On a mowing robot a truss with propellers tilts between two servos, and each servo needs a stand on the deck; ten stands a year. Measure from the deck's top below the shaft, in the plane that the servo's lugs bear on: the shaft is level, 52 mm up, the 40 × 20 mm case hangs upright with the shaft 10 mm from its top, where its lead leaves, and lug holes are on 49 × 10 mm. M3 deck bolts are at 19.5 mm to each side, 5 and 19 mm behind the plane. The truss has 10 mm square tubes parallel to the shaft, 30 mm to each side and 23 above it when upright. It works to ±20°, and at 21° either way one tube must stop against the stand under the servo's stall of 2.45 N m; thrust adds 10 N downward.

The stand is also the end stop, so a stalled servo pushes only against its own mount. An ear on one side catches the tube as it falls, with its top face sloped to lie flat on the tube at 21°. With the other lean, a crest above the servo meets the same tube's inner side. The stall gives 2450 / 29 = 84 N on the ear.

PLA printing suits such a shape at ten a year. It is printed on the lug face, so the ear and crest are loaded along the layers and not across them.

The base is 48 × 24 mm and 21 high, so it ends just below the servo's opening. On the ear's side, 6.5 mm holes above the two bolts let the screw heads and driver through. The lugs are held by tapping screws in 2.3 mm pilots 10 mm deep, and a notch at the top of the opening passes the lead.

CAD program (CadQuery, mm):

```python
"""Pedestal. Stands on the deck; the servo's lugs lie on the face y = 0. A lower tube swings between its ear and its crest."""

import cadquery as cq

M3_CLEAR = 3.4
TAPPING_PILOT = 2.3
DECK_Z, DECK_T = 90, 3
DECK_TOP = DECK_Z + DECK_T
TUBE = 10
SERVO_L, SERVO_W, SERVO_NOSE = 40, 20, 10
SERVO_MID = SERVO_L / 2 - SERVO_NOSE
LUG_PITCH = (49, 10)
LUG_HOLES = [(SERVO_MID + i * LUG_PITCH[0] / 2, j * LUG_PITCH[1] / 2) for i in (-1, 1) for j in (-1, 1)]
SERVO_CUTOUT = (SERVO_L + 0.6, SERVO_W + 0.6)
TILT_Z, TILT = 145, 20
TILT_STOP = TILT + 1  # a lower tube lands on a pedestal's ear one degree past the working tilt
EAR_REACH, EAR_T, EAR_TOP, DRIVER_HOLE = 33, 8, (25, 66), 6.5
CREST_LAP, CREST_R, CREST_PLAY = 5, 1, 0.2  # the rising tube meets the other pedestal's crest just after, so that each servo stalls on its own pedestal
PEDESTAL_W = 48
PEDESTAL_DEEP = 24
PEDESTAL_BASE = 21
TOWER_W = 25
TOWER_H = 71
PEDESTAL_GUSSET = 4
PEDESTAL_BOLTS = [(x, y) for x in (-19.5, 19.5) for y in (5, 19)]
TRUSS_W = 60
TRUSS_H = 44
TRUSS_MID = 45
LOWER_Z = TRUSS_MID - TRUSS_H / 2

axis, land, side = TILT_Z - DECK_TOP, LOWER_Z - TUBE / 2, (TUBE - TRUSS_W) / 2
leaning = cq.Location((0, axis, 0), (0, 0, 1), TILT_STOP)
rising = cq.Location((0, axis, 0), (0, 0, 1), -TILT_STOP)
ear = [(leaning * cq.Location((x, z, 0))).toTuple()[0][:2] for x, z in ((side + 1, land), (-EAR_REACH, land), (-EAR_REACH, land - EAR_T))]
crest = [(rising * cq.Location((side + CREST_PLAY, z, 0))).toTuple()[0][:2] for z in (land + CREST_LAP, land - 1)]
outline = [
    (-PEDESTAL_W / 2, 0),
    (PEDESTAL_W / 2, 0),
    (PEDESTAL_W / 2, PEDESTAL_BASE),
    (TOWER_W / 2 + PEDESTAL_GUSSET, PEDESTAL_BASE),
    (TOWER_W / 2, PEDESTAL_BASE + PEDESTAL_GUSSET),
    (TOWER_W / 2, TOWER_H),
    (0, TOWER_H),
    *crest,
    (crest[-1][0], EAR_TOP[1]),
    (-EAR_TOP[0], EAR_TOP[1]),
    *ear,
    (-TOWER_W / 2, ear[-1][1]),
    (-TOWER_W / 2, PEDESTAL_BASE + PEDESTAL_GUSSET),
    (-TOWER_W / 2 - PEDESTAL_GUSSET, PEDESTAL_BASE),
    (-PEDESTAL_W / 2, PEDESTAL_BASE),
]

pedestal = (
    cq.Workplane("XZ")
    .polyline(outline)
    .close()
    .extrude(-PEDESTAL_DEEP)
    .edges(cq.selectors.NearestToPointSelector((TOWER_W / 2, PEDESTAL_DEEP / 2, TOWER_H)))
    .fillet(3)
    .edges("|Y")
    .edges(">Z")
    .fillet(CREST_R)
)
pedestal = (
    pedestal.copyWorkplane(cq.Workplane("XZ"))
    .moveTo(0, axis - SERVO_MID)
    .rect(*SERVO_CUTOUT[::-1])
    .cutBlind(-PEDESTAL_DEEP)
    .moveTo(0, axis + SERVO_NOSE)  # lets the servo's lead through
    .rect(4.5, 3.6)
    .cutBlind(-PEDESTAL_DEEP)
    .pushPoints([(y, axis - x) for x, y in LUG_HOLES])
    .circle(TAPPING_PILOT / 2)
    .cutBlind(-10)
)
pedestal = (
    pedestal.copyWorkplane(cq.Workplane("XY", origin=(0, 0, PEDESTAL_BASE)))
    .pushPoints(PEDESTAL_BOLTS)
    .circle(M3_CLEAR / 2)
    .cutBlind(-PEDESTAL_BASE)
    .pushPoints(PEDESTAL_BOLTS)
    .circle(DRIVER_HOLE / 2)
    .cutBlind(TOWER_H)
)

result = pedestal
```
